Fixed body of a guided air slide: two pistons run in it, a rail sits on top. Sizes in mm from centre line (port side minus), base and front face.
- Pistons: 12, seals 12.6 when fitted to them, axes ±11, 10.5 up. End plugs (14 stepping to 12.8) shoulder at 10 and 65.5; 14 mm circlips 1.5 inside each end.
- Rail: 17.8 wide, underside 19.5 up, seated over 49; M4 screws from below at 4.5 and 38.
- Base: M5 at 15 and 55, also passing M4 from above; 4 mm pins at -22.
- M5 ports: 10.5 up, at 20 and 60.
- Front bracket: 9.5 wide from 1.5, seated at -26.5; M4 at 5.5 and 17 up.
- Rear bracket: M4 at -22 and 0, 5.5 and 15.5 up.
- Two 4 mm switches opposite the ports.
- Proof 1.05 MPa; 18 N m turns the rail.
- 3,000 yearly.

The rail seat and the switch grooves run the full length, so the body is a 6063-T6 extrusion, 51.5 × 21 mm, sawn to 70 mm. The die forms the rail seat, the switch grooves and the reliefs under the bores; machining brings the seat to size and adds the rest.

The rail seat is 1.5 mm deep. With both edges broken 0.3 mm, 0.9 mm of flank holds the rail: 18,000 × 6/(0.9 × 49²) = 50 MPa.

Each port runs on as a 2 mm hole through the near bore into the far one, so one port feeds both without a plug. The front hole opens into 12.8 mm mouths, so a 12.6 mm seal going in there passes it untouched before a 30° lead-in squeezes the seal.

The bores are honed to 12.04 mm, because the 25 µm hard anodise takes up part of that. The base threads lie between the bores. The thinnest wall between bore and thread is 2.1 mm, so proof pressure gives 1.05 × 6.4/2.1 = 3.2 MPa. The 2 mm holes pass 1.5 mm from the threads, which gives only 1.05 × 1/1.5 = 0.7 MPa.

CAD program (FreeCAD, mm):

```python
"""Body. x runs across from the centre line, y up from the base, z back from the front face."""

import math
import FreeCAD as App
import Part
from FreeCAD import Vector

HALF_WIDTH = 27.5  # centre line to the port side
BORE_D = 12
BORE_X, BORE_Y = 11, 10.5
EDGE = 0.3  # broken edges and hole mouths
SIDES = (-1, 1)
PITCH = {2: 0.4, 3: 0.5, 4: 0.7, 5: 0.8, 8: 1}  # ISO metric; M8 is fine
CLEAR = {2: 2.2, 3: 3.4, 4: 4.5}
SUNK = 4.3  # counterbore that just hides an M4 head
POINT = 140  # drills
TAP_LEAD, CHIP_ROOM = 2.2, 1.6  # pitches from a blind thread's last full turn to the tap's tip, and on to the end of the drilled hole
FIT_ROOM = 0.04  # added to hard anodised bores and seats: the coat takes 0.025 of it
DOWEL_D, DOWEL_DEPTH, DOWEL_SLOT = 4 + FIT_ROOM, 3.5, 5 + FIT_ROOM  # 4 H9 once coated, a slip fit on ISO 2338 pins
BODY_L, BODY_H = 70, 21
GROOVE_SIDE = 24  # centre line to the side with the switch grooves
SEAT_Y = 19.5  # floor of the rail's seat, whose flanks take the moment that turns the rail
REBATE_X, REBATE_Y = -23, 20.5  # on the port side
CORNER = 0.4  # of the extrusions
RELIEF_W, RELIEF_ANGLE, RELIEF_CROWN, RELIEF_R = 11, 55, 9.7, 1
SWITCH_D, SWITCH_MOUTH, SWITCH_DEPTH, SWITCH_PITCH = 4.4, 3.2, 2.8, 8  # for 4 mm round switches
MOUNT_Z, MOUNT_THREAD = (15, 55), 10  # M5
DOWEL_X = -22
RAIL_SCREW_Z, RAIL_SCREW_BORE = (4.5, 38), 8  # M4
PORT_Z, PORT_THREAD = (20, 60), 5  # M5 air ports to ISO 16030
PASSAGE_D = 2  # from each port to the far bore; a finer drill can't reach so deep
SEAT_D, FRONT_SEAT, REAR_SEAT = 14, 10, 4.5
MOUTH_D, FRONT_MOUTH, REAR_MOUTH = 12.8, 21.5, 10.5  # the passages open here, clear of a piston seal on its way in
HONED_D = BORE_D + FIT_ROOM  # 12 H8 and Ra 0.4 once coated
LEAD_IN, LEAD_ANGLE = 0.3, 30  # eases the seals into the bores
LEAD_SLOPE = math.tan(math.radians(LEAD_ANGLE))
LEAD_L = LEAD_IN / LEAD_SLOPE
RING_GROOVE_D, RING_GROOVE_W, RING_EDGE = 14.6, 1.1, 1.5  # DIN 472 14 x 1
RECESS, RECESS_PLAY = 1, 0.1  # seat of the front bracket
REAR_THREAD = 6.7  # M4, for the rear bracket
SIDE_THREAD = 5.9  # M4, for the front bracket, short of the rod cover's seat
TRACK_X = 9.5
TRACK_GAP = 1.2  # the rail's sides lie half of this inside TRACK_X
RAIL_W = 2 * TRACK_X - TRACK_GAP
SEAT_W = RAIL_W + FIT_ROOM
RING_FACE = RING_EDGE + RING_GROOVE_W  # from the body's end to the groove's inner wall
SEATED_X = -HALF_WIDTH + RECESS
FRONT_T = 9.5
FRONT_Z = 1.5
FRONT_SCREW_Y = (5.5, 17)
REAR_SCREWS = [(x, y) for x in (-22, 0) for y in (5.5, 15.5)]  # M4
X, Y, Z = Vector(1, 0, 0), Vector(0, 1, 0), Vector(0, 0, 1)


def tap_drill(size):
    return round(size - PITCH[size], 1)


def point_length(d):
    return d / 2 / math.tan(math.radians(POINT / 2))


def tap_depth(size, thread):
    """How far the tap's tip goes in to cut that length of full thread."""
    return round(thread + TAP_LEAD * PITCH[size], 1)


def drill_depth(size, thread):
    return round(tap_depth(size, thread) + CHIP_ROOM * PITCH[size], 1)


def bored(part, points, inward, d, depth, chamfer_to=0):
    """Flat-bottomed or through holes that run inward from the points."""
    part = part.cut([Part.makeCylinder(d / 2, depth, point, inward) for point in points])
    if chamfer_to:
        part = part.cut([Part.makeCone(chamfer_to / 2, d / 4, chamfer_to / 2 - d / 4, point, inward) for point in points])
    return part


def drilled(part, points, inward, d, depth):
    """Blind holes that end in the drill's point."""
    part = bored(part, points, inward, d, depth)
    return part.cut([Part.makeCone(d / 2, 0, point_length(d), point + inward * depth, inward) for point in points])


def tapped(part, points, inward, size, thread, blind=False):
    """Threads with a chamfered mouth; a blind one is tapped and drilled on past its full thread."""
    if blind:
        part = drilled(part, points, inward, tap_drill(size), drill_depth(size, thread))
    return bored(part, points, inward, size, tap_depth(size, thread) if blind else thread, size + 2 * EDGE)


def counterbored(part, points, inward, size, sunk, through, d):
    part = bored(part, points, inward, CLEAR[size], through)
    return bored(part, points, inward, d, sunk, d + EDGE)


def polygon_face(points):
    return Part.Face(Part.makePolygon(points + points[:1]))


def half_section(*points):
    """The section of a round piece, as (diameter, z)."""
    return polygon_face([Vector(d / 2, 0, z) for d, z in points])


def dowel_seats(x, y, zs):
    """A round locating hole and a slot in line with it, in the face at y."""
    r, z = DOWEL_D / 2, zs[1]
    low, high = z - (DOWEL_SLOT - DOWEL_D) / 2, z + (DOWEL_SLOT - DOWEL_D) / 2
    slot = Part.Wire([
        Part.Arc(Vector(x - r, y, low), Vector(x, y, low - r), Vector(x + r, y, low)).toShape(),
        Part.LineSegment(Vector(x + r, y, low), Vector(x + r, y, high)).toShape(),
        Part.Arc(Vector(x + r, y, high), Vector(x, y, high + r), Vector(x - r, y, high)).toShape(),
        Part.LineSegment(Vector(x - r, y, high), Vector(x - r, y, low)).toShape(),
    ])
    return [Part.makeCylinder(r, DOWEL_DEPTH, Vector(x, y, zs[0]), Y), Part.Face(slot).extrude(Y * DOWEL_DEPTH)]


def base_relief():
    run = 3 / math.tan(math.radians(RELIEF_ANGLE))
    points = [(-RELIEF_W / 2, 0), (RELIEF_W / 2, 0), (RELIEF_W / 2 - run, 3), (run - RELIEF_W / 2, 3)]
    relief = polygon_face([Vector(x, y, 0) for x, y in points]).extrude(Z * BODY_L)
    relief = relief.cut(Part.makeCylinder(RELIEF_CROWN, BODY_L, Vector(0, BORE_Y, 0)))
    # the two long edges under the crown
    corners = [e for e in relief.Edges if abs(e.CenterOfMass.z - BODY_L / 2) < 1e-4 and e.CenterOfMass.y > 1]
    return relief.makeFillet(RELIEF_R, corners)


def body_extrusion():
    relief, seat = base_relief(), [(SEAT_W / 2 + EDGE, BODY_H), (SEAT_W / 2, BODY_H - EDGE), (SEAT_W / 2, SEAT_Y)]
    points = [(-HALF_WIDTH, 0), (GROOVE_SIDE, 0), (GROOVE_SIDE, BODY_H), *seat, *[(-x, y) for x, y in seat[::-1]],
              (REBATE_X, BODY_H), (REBATE_X, REBATE_Y), (-HALF_WIDTH, REBATE_Y)]
    extrusion = polygon_face([Vector(x, y, 0) for x, y in points]).extrude(Z * BODY_L)
    for side in SIDES:
        extrusion = extrusion.cut(relief.translated(Vector(side * BORE_X, 0, 0)))
        x, y = GROOVE_SIDE - SWITCH_DEPTH, BORE_Y + side * SWITCH_PITCH / 2
        extrusion = extrusion.cut(Part.makeCylinder(SWITCH_D / 2, BODY_L, Vector(x, y, 0)))
        extrusion = extrusion.cut(Part.makeBox(SWITCH_DEPTH, SWITCH_MOUTH, BODY_L, Vector(x, y - SWITCH_MOUTH / 2, 0)))
    # long edges of both sides, with the mouths of the switch grooves
    corners = [e for e in extrusion.Edges if abs(e.CenterOfMass.z - BODY_L / 2) < 1e-4
               and min(abs(e.CenterOfMass.x + HALF_WIDTH), abs(e.CenterOfMass.x - GROOVE_SIDE)) < 1e-4]
    return extrusion.makeFillet(CORNER, corners)


def cylinder_bore():
    def end(seat, mouth):
        return [(0, 0), (SEAT_D + 2 * EDGE, 0), (SEAT_D, EDGE), (SEAT_D, RING_EDGE), (RING_GROOVE_D, RING_EDGE), (RING_GROOVE_D, RING_FACE), (SEAT_D, RING_FACE),
                (SEAT_D, seat), (MOUTH_D + 2 * LEAD_IN, seat), (MOUTH_D, seat + LEAD_L), (MOUTH_D, mouth), (HONED_D + 2 * LEAD_IN, mouth), (HONED_D, mouth + LEAD_L)]

    section = half_section(*end(FRONT_SEAT, FRONT_MOUTH), *[(d, BODY_L - z) for d, z in end(REAR_SEAT, REAR_MOUTH)][::-1])
    return section.revolve(Vector(0, 0, 0), Z, 360)


body, bore = body_extrusion(), cylinder_bore()
# cylinder bores, with the seats of rod cover and head cap and their circlip grooves
for side in SIDES:
    body = body.cut(bore.translated(Vector(side * BORE_X, BORE_Y, 0)))
# base: mounting threads that also pass M4 bolts from above, rail screws, locating hole and slot
mounts = [Vector(0, 0, z) for z in MOUNT_Z]
body = bored(body, mounts, Y, tap_drill(5), BODY_H)
body = tapped(body, mounts, Y, 5, tap_depth(5, MOUNT_THREAD))
body = counterbored(body, [Vector(0, 0, z) for z in RAIL_SCREW_Z], Y, 4, SUNK, BODY_H, RAIL_SCREW_BORE)
body = body.cut(dowel_seats(DOWEL_X, 0, MOUNT_Z))
rims = [e for e in body.Edges if abs(e.CenterOfMass.y) < 1e-4
        and any((e.CenterOfMass - Vector(DOWEL_X, 0, z)).Length < DOWEL_D for z in MOUNT_Z)]
body = body.makeChamfer(EDGE, rims)
# port side: air ports, cross passages, seat of the front bracket
ports = [Vector(-HALF_WIDTH, BORE_Y, z) for z in PORT_Z]
body = tapped(body, ports, X, 5, PORT_THREAD, blind=True)
body = bored(body, ports, X, PASSAGE_D, HALF_WIDTH + BORE_X)
body = body.cut(Part.makeBox(RECESS, BODY_H, FRONT_T + RECESS_PLAY, Vector(-HALF_WIDTH, 0, FRONT_Z - RECESS_PLAY / 2)))
body = tapped(body, [Vector(SEATED_X, y, FRONT_Z + FRONT_T / 2) for y in FRONT_SCREW_Y], X, 4, SIDE_THREAD, blind=True)
# rear face: screws of the rear bracket
body = tapped(body, [Vector(x, y, BODY_L) for x, y in REAR_SCREWS], -Z, 4, REAR_THREAD, blind=True)

result = body.removeSplitter()
Part.show(result)
```
